Fingers must be kept off the terminal of a mains cabinet heater, yet the fitter has to get at its levers. This part closes the bay in front of them.

Take as datum the plane it rests on and its own centre. The opening is 20.7 wide at that plane and 20.9 at the box's front, 9.5 above. Ledges at x ±9 to 11 carry it: one pair 15.9 below centre at height 0, one pair 16.7 above centre at height 1.3. Slots 11.5 above and below centre, narrowed by draft to 4.5 long, end under a lip whose underside is at 7.7. At mid-length the box has a 7 wide screwdriver notch on each side, down to 4.5.

Hot metal starts 21.2 above centre; the box ends 22.8 below it. Wires pass underneath at the lower end. A post at x −4, 17.8 above centre, reaches up into the cover to 6.5; it tapers from 2.6 thick at the datum plane to 1.8. Air reaches 55 °C. 40,000 a year.

The cover must snap in and out without breaking and must not burn, which suits polycarbonate V0. It is injection moulded as an open shell, 20.4 × 41.6 × 12 mm, with an even 1.3 mm wall.

Four shallow bumps sit at the slots and catch 0.3 mm under the box's lip. Their long 12° slope eases the cover in, and the short 35° slope lets a screwdriver prise it out again. Two slides in the mould free them.

The rim is stepped to match the ledges: the lowest 10 mm stands 1.3 mm deeper than the rest. A notch 8 mm wide in each side, cut 4.7 mm into the rim there and so ending 6 mm above the datum, gives the blade an edge to lift, level with the notch in the box. The upper end stops 0.4 mm short of the hot metal while the cover sits centred. The bumps have square ends, 4 mm apart: that leaves 0.23 mm of slide in the slots, and the cover stays 0.17 mm clear. Round bumps, 4 mm long at the cover's wall, would be just 2.9 mm long where they enter the slots, and the cover could slide up 0.8 mm and touch the metal.

The model, in FreeCAD:

```python
"""Cover."""

from math import radians, tan
import FreeCAD as App
import Part
from FreeCAD import Vector

DRAFT = 0.6
PLAY = 0.2
WALL = 1.8
EDGE_R = 0.6
BOX_D = 45
BAY_W = 20.4
FLOOR = 19.2
COVER_W, COVER_FOOT, COVER_TOP, COVER_RIM, COVER_D, COVER_WALL = 20.4, 2, 43.6, 35.5, 12, 1.3
SKIRT_L, SKIRT_D, NOTCH_W, NOTCH_D = 10, 1.3, 8, 6
BUMP_PITCH = 23
BUMP_W = 4
BUMP_CATCH = 0.3
BUMP_ON_ANGLE = 12
BUMP_OFF_ANGLE = 35


def about(size, middle=0):
    return middle - size / 2, middle + size / 2


def block(x, y, z, draft=DRAFT):
    """A rib or pocket that narrows by the draft from the first z to the second."""
    inset = abs(z[1] - z[0]) * tan(radians(draft))
    # a wedge narrows along its y, so it is turned up to z
    wedge = Part.makeWedge(
        x[0], z[0], -y[1], -y[1] + inset, x[0] + inset,
        x[1], z[1], -y[0], -y[0] - inset, x[1] - inset,
    )
    return wedge.rotated(Vector(0, 0, 0), Vector(1, 0, 0), 90)


length, roof = COVER_TOP - COVER_FOOT, BOX_D - WALL
crest = BAY_W / 2 + (roof - FLOOR) * tan(radians(DRAFT)) + BUMP_CATCH
out, on, off = crest - COVER_W / 2 + PLAY, tan(radians(BUMP_ON_ANGLE)), tan(radians(BUMP_OFF_ANGLE))

# a bump's long slope leads it under the roof, and its short one lets a screwdriver prise it out
# its square ends stop against the slot's, before the cover can slide up to the hot metal
start = Vector(-out, -BUMP_W / 2, -out / on)
profile = Part.makePolygon([start, Vector(0, -BUMP_W / 2, 0), Vector(-out, -BUMP_W / 2, out / off), start])
bump = Part.Face(profile).extrude(Vector(0, BUMP_W, 0))

cover = block(about(COVER_W), about(length), (0, COVER_D))
cover = cover.makeFillet(EDGE_R, [e for e in cover.Edges if e.CenterOfMass.z > 1])
cover = cover.cut(block(about(COVER_W - 2 * COVER_WALL), about(length - 2 * COVER_WALL), (0, COVER_D - COVER_WALL)))
cover = cover.cut(block(about(COVER_W + 2), about(NOTCH_W), (0, NOTCH_D), 3))
cover = cover.cut(block(about(COVER_W + 2), (SKIRT_L - length / 2, length), (0, SKIRT_D), 3))

bumps = []
for y in about(BUMP_PITCH):
    placed = bump.translated(Vector(crest, y, roof - COVER_RIM - BUMP_CATCH / off))
    bumps += [placed, placed.rotated(Vector(0, 0, 0), Vector(0, 0, 1), 180)]

result = cover.multiFuse(bumps).removeSplitter()
Part.show(result)
```
